- Seat for a removable leg, in the corner under a welding table. Datum: the leg's axis, at the level of the side plates' lower edges.
- Two side plates meet at a right angle, their inner faces 85 mm from the axis. A weld bead runs up the corner between them.
- Clamp holes in the side plates have their axes 25 mm above the datum and need 15 mm clear all round on the inside.
- The leg's 140 mm square flange bears from below, flush with the lower edges. Four M10 screws on a 100 mm square reach 10 mm above the datum.
- The leg is an 80 mm square tube.
- A stiffening web lands on top, 55 mm inward of the axis.
- Load: 10.5 kN up the leg, plus 85 Nm of sway.
- 1,200 a year, four to a table.

The clamp holes cap the thickness: 25 - 15 = 10 mm. That also gives the M10 screws one diameter of thread, with their tips flush.

At 160 mm square, the plate reaches 75 mm inward of the axis, past the flange and under the web. In the worst case all 10.5 kN comes through one side plate, 45 mm from the tube's wall. With the 85 Nm of sway on top, bending is then (10,500 x 45 + 85,000) / (160 x 10² / 6) = 209 MPa, so S355 has a factor of 1.7.

The two outer edges have 6 mm bevels on the underside. The welds fill them from below, and no bead stands behind the clamp holes. The outer corner is clipped by 8 mm to pass the upright bead.

The blank is laser cut from thicker plate and welded in. It is faced and tapped afterwards, so that all four leg seats share one plane with the side plates' edges.

CAD program (build123d, mm):

```python
"""Mounting plate."""

from build123d import *

PLATE = 10
PITCH = 50
BACK_ROOM = 30  # free behind an apron hole, for a locking bolt's balls or an M16 nut
LEG_INSET = 95
MOUNT = 160
MOUNT_T = (PITCH - BACK_ROOM) // 2  # flush with the aprons' lower edge
MOUNT_CLIP = 8  # clears the bead between the aprons
MOUNT_BEVEL = 6  # weld groove along each apron
BOLT_D = 10
BOLT_SQUARE = 100
MOUNT_REACH = LEG_INSET - PLATE  # from the leg's axis to the aprons
CORNERS = [(1, 1), (-1, 1), (-1, -1), (1, -1)]
BOLTS = [(sx * BOLT_SQUARE / 2, sy * BOLT_SQUARE / 2) for sx, sy in CORNERS]


def mount_outline():
    """Origin on the leg's axis; the edges at +x and +y meet the aprons."""
    with BuildSketch() as outline:
        with Locations((MOUNT_REACH, MOUNT_REACH)):
            Rectangle(MOUNT, MOUNT, align=Align.MAX)
        chamfer(outline.vertices().group_by(Axis.X)[-1].sort_by(Axis.Y)[-1], MOUNT_CLIP)
    return outline.sketch


outline = mount_outline()
with BuildPart() as plate:
    with BuildSketch(), Locations((MOUNT_REACH, MOUNT_REACH)):
        Rectangle(MOUNT, MOUNT, align=Align.MAX)
    extrude(amount=MOUNT_T)
    rim = plate.edges().group_by(Axis.Z)[0]
    chamfer([rim.sort_by(Axis.X)[-1], rim.sort_by(Axis.Y)[-1]], MOUNT_BEVEL)
    extrude(outline, MOUNT_T, mode=Mode.INTERSECT)
    with Locations(*BOLTS):
        Hole(BOLT_D / 2)  # tapped M10

result = plate.part
```
